Most valves of a 160 bar knee damper sit in this block, on the flat back of its cylinder (32 mm wide, X -16). Heights start at the damper's lower pivot; Y is left. The cylinder's ports are: lower chamber Y -6.5, 48.5 mm; upper chamber Y 6.5, 107.3 mm; accumulator Y ±6.5, 38.5 mm. Two 5 mm check balls refill the chambers at Y 6.5, 48.5 and 97.3 mm. Six M2.5 holes await at Y ±13.3, at 38.5, 68 and 109 mm. A stance valve sleeve, stepped 8, 8.5 and 9 mm and 16.3 mm long, stands at X -24.5, Y -6.5 from 43 mm up, with a 10 mm motor in line above. An M3 set screw from the right, at 55.2 mm, holds the sleeve. Two hand-set throttles and a fill plug, all M7 × 0.75, must be reached from the ends. At the lower end a washer on an M2.5 screw, at X -22.5, Y 0, keeps flexion throttle and fill plug from being screwed out. The motor's bracket takes M2.5 screws behind at Y 0.5, 47.5 and 54 mm, and a cover one at Y 1.2, 96 mm. Yearly need: 400.

Two columns of bores do all the plumbing. On the right, oil from the lower chamber enters the stance sleeve, drops through a 3 mm seat past the flexion throttle and reaches the accumulator. On the left, a gallery runs up from the fill plug and meets the extension throttle's seat. Both check balls open from this gallery, so no cross drilling needs a plug of its own.

The block is milled from 7075-T6, 93 mm long and 14 mm deep. The thinnest wall under pressure is 0.8 mm, where the room for the top left screw's head passes the extension throttle's thread: 16 × 3.5 / 0.8 = 70 MPa.

The sleeve's bore widens upward by cones, so its O-rings pass the side port unhurt. Shallow counterbores in the front face hold O-rings round the ports.

Above 58 mm the right half is cut back to a 3.3 mm plate, which makes the motor's bay. The rear edges are chamfered by 5.5 mm.

The model, in CadQuery:

```python
"""Valve block."""

import math
import cadquery as cq

LEAD = 0.4  # lead-in chamfer
CYLINDER_W = 32
BLOCK_Z, BLOCK_BACK, BLOCK_PLATE, BLOCK_CHAMFER, BLOCK_BEVEL, BLOCK_STEP, BLOCK_RIB_Y, BAY_R = (25, 118), -30, 3.3, 5.5, 1, 58, -1, 2.2
VALVE_X, COLUMN_Y, PORT_D, WIDE_PORT_D = -24.5, 6.5, 3, 4
STORE_PORT_Z, LOWER_PORT_Z, REFILL_PORT_Z, UPPER_PORT_Z = 38.5, 48.5, 97.3, 107.3
STORE_PORTS = [(-COLUMN_Y, STORE_PORT_Z), (COLUMN_Y, STORE_PORT_Z)]
OUTLETS = [(-COLUMN_Y, LOWER_PORT_Z), (COLUMN_Y, UPPER_PORT_Z)]
PORTS, CHECKS = STORE_PORTS + OUTLETS, [(COLUMN_Y, LOWER_PORT_Z), (COLUMN_Y, REFILL_PORT_Z)]
CHECK_D = 7
CHECK_DEPTH = 4.3
FACE_RING_D, CHECK_RING_D, FACE_RING_DEPTH, HEAD_ROOM = 8, 10, 0.75, 5
BLOCK_SCREWS = [(side * 13.3, z) for z in (38.5, 68, 109) for side in (-1, 1)]
MOUTH_D = 8
MOUTH_L = 5
VALVE_THREAD = 7
VALVE_THREAD_Z = 10.8
GALLERY_D = 6.3
CHAMBER_L = 16
GALLERY_TOP = 99.5
KEEPER_X = -22.5
KEEPER_THREAD_L = 4
SPOOL_Z = 43  # floor of the stance valve's bore; the heights of its pieces count from here
SLEEVE_STEPS = ((8, 3.3), (8.5, 10), (9, 15))
SLEEVE_L = 16.3
SLEEVE_SCREW_D = 3
SLEEVE_SCREW_Z = 12.2
SLEEVE_SCREW_TIP = 2.9
BRACKET_SCREW_Y = 0.5
BRACKET_SCREW_Z = (47.5, 54)
HOOD_SCREW = (1.2, 96)


def tan(degrees):
    return math.tan(math.radians(degrees))


CYLINDER_BACK = -CYLINDER_W / 2
BACK_FACE = cq.Plane.named("YZ", (CYLINDER_BACK, 0, 0))  # where the valve block lies on the cylinder: y across, z up, normal forward
# the planes of the bores' half sections: x is the radius, y runs into the block
FLEXION_PORT = cq.Plane.named("XZ", (VALVE_X, -COLUMN_Y, BLOCK_Z[0]))
FILL_PORT = cq.Plane.named("XZ", (VALVE_X, COLUMN_Y, BLOCK_Z[0]))
EXTENSION_PORT = cq.Plane(origin=(VALVE_X, COLUMN_Y, BLOCK_Z[1]), xDir=(1, 0, 0), normal=(0, 1, 0))
PLATE_X = CYLINDER_BACK - BLOCK_PLATE
CENTRE_THREAD_L, HOOD_THREAD_L = 5, 4.5
BRACKET_SCREWS = [(BRACKET_SCREW_Y, z) for z in BRACKET_SCREW_Z]
VALVE_SEAT = cq.Plane.named("XZ", (VALVE_X, -COLUMN_Y, SPOOL_Z))
SLEEVE_SCREW_SEAT = cq.Plane.named("XZ", (VALVE_X, -COLUMN_Y - SLEEVE_SCREW_TIP, SPOOL_Z + SLEEVE_SCREW_Z))


def revolved(plane, points):
    """The piece with that outline, as radius and height, revolved about the plane's y axis."""
    return cq.Workplane(plane).polyline(points).close().revolve(360, (0, 0, 0), (0, 1, 0))


def valve_bore(depth, seat_depth):
    """Half section of a threaded valve bore; its height runs into the block."""
    return [(0, 0), (MOUTH_D / 2 + LEAD, 0), (MOUTH_D / 2, LEAD), (MOUTH_D / 2, MOUTH_L), (VALVE_THREAD / 2, MOUTH_L), (VALVE_THREAD / 2, VALVE_THREAD_Z), (GALLERY_D / 2, VALVE_THREAD_Z),
            (GALLERY_D / 2, depth), (PORT_D / 2, depth), (PORT_D / 2, seat_depth), (0, seat_depth)]


def sleeve_bore():
    """It widens upward by cones, so that the sleeve's rings pass the port and the screw's hole freely."""
    (low, z1), (middle, z2), (high, _) = SLEEVE_STEPS
    return [(0, 0), (low / 2, 0), (low / 2, z1), (middle / 2, z1 + (middle - low) / 2 / tan(30)), (middle / 2, z2 - (high - middle) / 2 / tan(30)), (high / 2, z2), (high / 2, SLEEVE_L + 2), (0, SLEEVE_L + 2)]


length = BLOCK_Z[1] - BLOCK_Z[0]
block = (
    cq.Workplane("XY", origin=(BLOCK_BACK, 0, BLOCK_Z[0]))
    .box(CYLINDER_BACK - BLOCK_BACK, CYLINDER_W, length, centered=(False, True, False))
    .edges("|Z and <X").chamfer(BLOCK_CHAMFER)
    .faces(">Z").edges().filter(lambda e: e.Center().x < BLOCK_BACK + BLOCK_CHAMFER).chamfer(BLOCK_BEVEL)
)

# the motor's bay
bay = (
    cq.Workplane("YZ", origin=(PLATE_X, 0, 0))
    .center(BLOCK_RIB_Y - CYLINDER_W, BLOCK_STEP)
    .rect(CYLINDER_W, length, centered=False)
    .extrude(-CYLINDER_W)
    .edges("|X and >Y and <Z").fillet(BAY_R)
)
head_rooms = (
    cq.Workplane("YZ", origin=(PLATE_X, 0, 0))
    .pushPoints([(y + math.copysign(HEAD_ROOM / 2, y), z) for y, z in BLOCK_SCREWS])
    .slot2D(2 * HEAD_ROOM, HEAD_ROOM)
    .extrude(-CYLINDER_W)
)
block = block.cut(bay).cut(head_rooms)

for places, d, depth in ((OUTLETS, PORT_D, CYLINDER_BACK - VALVE_X), (STORE_PORTS + CHECKS, WIDE_PORT_D, CYLINDER_BACK - VALVE_X), (PORTS, FACE_RING_D, FACE_RING_DEPTH),
                         (CHECKS, CHECK_RING_D, FACE_RING_DEPTH), (CHECKS, CHECK_D, CHECK_DEPTH), (BLOCK_SCREWS, 2.7, BLOCK_PLATE)):
    block = block.cut(cq.Workplane(BACK_FACE).pushPoints(places).circle(d / 2).extrude(-depth))

for port, depth, seat_depth in ((FLEXION_PORT, CHAMBER_L, SPOOL_Z - BLOCK_Z[0] + 1), (EXTENSION_PORT, CHAMBER_L, BLOCK_Z[1] - GALLERY_TOP + 1), (FILL_PORT, GALLERY_TOP - BLOCK_Z[0], GALLERY_TOP - BLOCK_Z[0] + 1)):
    block = block.cut(revolved(port, valve_bore(depth, seat_depth)))
block = block.cut(revolved(VALVE_SEAT, sleeve_bore()))
block = block.cut(cq.Workplane(SLEEVE_SCREW_SEAT).circle(SLEEVE_SCREW_D / 2).extrude(CYLINDER_W / 2))

back = cq.Plane.named("YZ", (BLOCK_BACK, 0, 0))
bottom = cq.Plane.named("XY", (0, 0, BLOCK_Z[0]))
for plane, places, depth in ((back, BRACKET_SCREWS, CENTRE_THREAD_L), (back, [HOOD_SCREW], HOOD_THREAD_L), (bottom, [(KEEPER_X, 0)], KEEPER_THREAD_L)):
    block = block.cut(cq.Workplane(plane).pushPoints(places).circle(2.5 / 2).extrude(depth))
    block = block.cut(cq.Workplane(plane).pushPoints(places).circle(2.05 / 2).extrude(depth + 1))

result = block
```
